Datum: ground midway between the rotors, y aft, z up. The part closes a toy drone's slide-in battery pack and locks it in the craft.

- Welded to a PP tray: rim at z 16.15, 22.6 mm wide, y 2.5 to 54.4, walls 0.7 mm. Its inner corners are rounded to 0.8 mm, and its tail wall leans 22° aft toward the rim.
- Over the cell (y 11.7 to 48.7) nothing may hang below z 14.3. A socket at the front, 6 mm wide, top at z 11.6, must be held down.
- The frame's lips run above the pack at z 17.05, outside x ±9.8.
- The door's upper edge is at z 17.15, and the tail wall's inner face there at y 53.6. The door has one notch, x 7.9 to 9.5, up to z 18.35.
- The pack must go in one way only, lock by itself, and free under one finger at less than 10 N. The tray stops any moving piece 1.25 mm down at the tail.
- Several hundred swaps; falls of 1 m.
- 200,000 a year.

Lid and lock are one polypropylene moulding: it welds to the tray and stands repeated bending.

The latch is a tongue 15 mm long, 12 mm wide and 1.7 mm thick, freed by 1 mm slots. Its barb stands 0.8 mm above the door's edge, behind the tail wall, with a ramp so that it locks by itself. Pressing the barb down 0.8 mm strains the root by about 1.7%, and the tray's stop limits that to about 2.5%. With a rigid root the finger would need about 9 N. The root also twists, so the real force is lower and must be measured.

The 0.7 mm lid alone would flex in place of the tongue. A beam 4 mm long and 2.55 mm deep runs from wall to wall at the root, ending exactly at the cell's swelling limit.

One rib, 0.8 mm wide and 1.2 mm high at x 8.7, passes the door's notch one way only. Lips inside the walls locate the lid sideways for welding, and a front pad holds the socket down.

Two tabs locate the lid lengthwise. The lips alone would let it sit up to 0.7 mm too far aft before they met the tray's rounded corners, while the barb has only 0.3 mm to the door's tail wall, so a badly placed lid would never lock. The tabs end at y 53.3, about 0.1 mm from the tray's flat tail wall. Longer lips would stop the lid too, but with under 0.04 mm beside them in the corners.

For ultrasonic welding the underside has a ridge along the middle of the tray's straight walls, 0.4 mm high with a 60° point; a flat lid on a flat rim would have nothing that melts first. The welder must run to a set depth, until the lid meets the rim: if all the melt stayed on the 0.7 mm wall, the lid would sit 0.13 mm high, and the finger's 9 N would become about 10.5 N.

The part in FreeCAD (millimetres):

```python
"""Battery lid."""

from math import atan2, cos, degrees, radians, tan

import FreeCAD as App
import Part
from FreeCAD import Vector

PP_WALL = 0.7
RIB_DRAFT = 0.6
GAP = 0.1
SLACK = 0.2
SPLIT_Z = 29.4  # the frame's rim
TAIL_Y = 59.3
BELLY_Z = 4
STERN_Y = 49
FLOOR_Z = BELLY_Z + PP_WALL
PACK_X, PACK_Y, PACK_END_Y, PACK_WALL, PACK_PLAY = 11.3, 2.5, 49.8, 0.7, 0.3
CELL_T = 8
CELL_Y = 11.7
CELL_SWELL = 0.9
LATCH_W = 12
LATCH_T = 1.7
LATCH_ROOT_Y = 43
LATCH_END_Y = 58
LATCH_SLOT = 1
LATCH_CATCH = 0.8
BEAM_L = 4
BEAM_T = 2.55
PACK_TOP_Z = FLOOR_Z + PACK_WALL + CELL_T + CELL_SWELL + BEAM_T
STERN_LEAN = degrees(atan2(TAIL_Y - STERN_Y, SPLIT_Z - BELLY_Z))
LATCH_Y = STERN_Y + (PACK_TOP_Z + PACK_PLAY - BELLY_Z) * tan(radians(STERN_LEAN)) - PP_WALL / cos(radians(STERN_LEAN)) - PACK_PLAY
KEY_X, KEY_W, KEY_H = 8.7, 0.8, 1.2  # one rib on the lid, off centre, so that the pack passes the door one way only
PLUG_W = 6
PLUG_H = 4.4
PLUG_Z = 9.4
RIDGE_H, RIDGE_POINT = 0.4, 60  # the ridge that melts first in ultrasonic welding: height, angle of its point


def slope(angle):
    return tan(radians(angle))


def block(x0, x1, y0, y1, z0, z1):
    return Part.makeBox(abs(x1 - x0), abs(y1 - y0), abs(z1 - z0), Vector(min(x0, x1), min(y0, y1), min(z0, z1)))


def rib(x0, x1, y0, y1, root, tip, draft=RIB_DRAFT):
    """A drafted block along z, with the given sizes at its tip."""
    wires = []
    for z, grow in ((root, abs(tip - root) * slope(draft)), (tip, 0)):
        a, b, c, d = x0 - grow, x1 + grow, y0 - grow, y1 + grow
        wires.append(Part.makePolygon([Vector(a, c, z), Vector(b, c, z), Vector(b, d, z), Vector(a, d, z), Vector(a, c, z)]))
    return Part.makeLoft(wires, True, True)


def prism(points, start, end):
    """A polygon of (y, z) points, drawn along x from start to end."""
    corners = [Vector(start, y, z) for y, z in points]
    return Part.Face(Part.makePolygon(corners + corners[:1])).extrude(Vector(end - start, 0, 0))


def make_battery_lid():
    rim = PACK_TOP_Z - PACK_WALL
    end = PACK_END_Y + (rim - FLOOR_Z) * slope(STERN_LEAN)
    barb = PACK_TOP_Z + PACK_PLAY + LATCH_CATCH
    inner = PACK_X - PACK_WALL - GAP
    lid = block(-PACK_X, PACK_X, PACK_Y, end, rim, PACK_TOP_Z)
    lid = lid.makeFillet(1.5, [e for e in lid.Edges if e.BoundBox.ZLength > PACK_WALL / 2])
    slot = LATCH_W / 2 + LATCH_SLOT
    lid = lid.cut(block(-slot, slot, LATCH_ROOT_Y, LATCH_END_Y, rim - 1, PACK_TOP_Z + 1))
    parts = [block(-LATCH_W / 2, LATCH_W / 2, LATCH_ROOT_Y, LATCH_END_Y, rim, PACK_TOP_Z)]
    # The latch: the beam from wall to wall that roots it, its spring, its barb with the lead-in, and the finger's ridge
    under, beam, beam_y = PACK_TOP_Z - LATCH_T, PACK_TOP_Z - BEAM_T, LATCH_ROOT_Y - BEAM_L
    parts.append(prism([(beam_y - 2, rim), (beam_y, beam), (LATCH_ROOT_Y, beam), (LATCH_ROOT_Y, rim)], -inner, inner))
    parts.append(prism([(LATCH_ROOT_Y, rim), (LATCH_ROOT_Y, beam), (LATCH_ROOT_Y + 1, under), (LATCH_END_Y, under), (LATCH_END_Y, rim)], -LATCH_W / 2, LATCH_W / 2))
    parts.append(prism([(LATCH_Y - 2.9, PACK_TOP_Z), (LATCH_Y - 0.5, barb), (LATCH_Y, barb), (LATCH_Y, PACK_TOP_Z)], -LATCH_W / 2, LATCH_W / 2))
    parts.append(block(-LATCH_W / 2, LATCH_W / 2, LATCH_END_Y - 1, LATCH_END_Y, PACK_TOP_Z, PACK_TOP_Z + 0.6))
    # The key, with a ramp at its front
    parts.append(prism([(PACK_Y + 0.5, PACK_TOP_Z), (end - 0.5, PACK_TOP_Z), (end - 0.5, PACK_TOP_Z + KEY_H), (PACK_Y + 2, PACK_TOP_Z + KEY_H)], KEY_X - KEY_W / 2, KEY_X + KEY_W / 2))
    # Lips that locate the lid for welding, and the pad that holds the socket down
    for side in (1, -1):
        for start, stop in ((PACK_Y + PACK_WALL + GAP + 0.6, CELL_Y), (end - 7, end - 2.2)):
            parts.append(block(side * (inner - PACK_WALL), side * inner, start, stop, rim - 0.8, rim))
    parts.append(rib(-PLUG_W / 2, PLUG_W / 2, PACK_Y + GAP / 2, PACK_Y + PACK_WALL, rim, PLUG_Z + PLUG_H / 2 + SLACK))
    # Tabs that stop the lid at the tray's leaning tail wall, clear of its round corners, and the welding ridge on the straight walls
    tab_end = end - PACK_WALL / cos(radians(STERN_LEAN)) - 0.8 * slope(STERN_LEAN) - GAP
    half, corner, middle = RIDGE_H * slope(RIDGE_POINT / 2), 1.5, PACK_WALL / 2
    for side in (1, -1):
        parts.append(block(side * 7.5, side * 9.5, tab_end - PACK_WALL, tab_end, rim - 0.8, rim))
        x, y0 = side * (PACK_X - middle), PACK_Y + corner
        ridge = Part.makePolygon([Vector(x - half, y0, rim), Vector(x + half, y0, rim), Vector(x, y0, rim - RIDGE_H), Vector(x - half, y0, rim)])
        parts.append(Part.Face(ridge).extrude(Vector(0, end - corner - y0, 0)))
        for y, start in ((PACK_Y + middle, PLUG_W / 2 + SLACK), (end - middle, LATCH_W / 2 + LATCH_SLOT + SLACK)):
            parts.append(prism([(y - half, rim), (y + half, rim), (y, rim - RIDGE_H)], *sorted((side * start, side * (PACK_X - corner)))))
    return lid.multiFuse(parts).removeSplitter()


result = make_battery_lid()
Part.show(result)
```
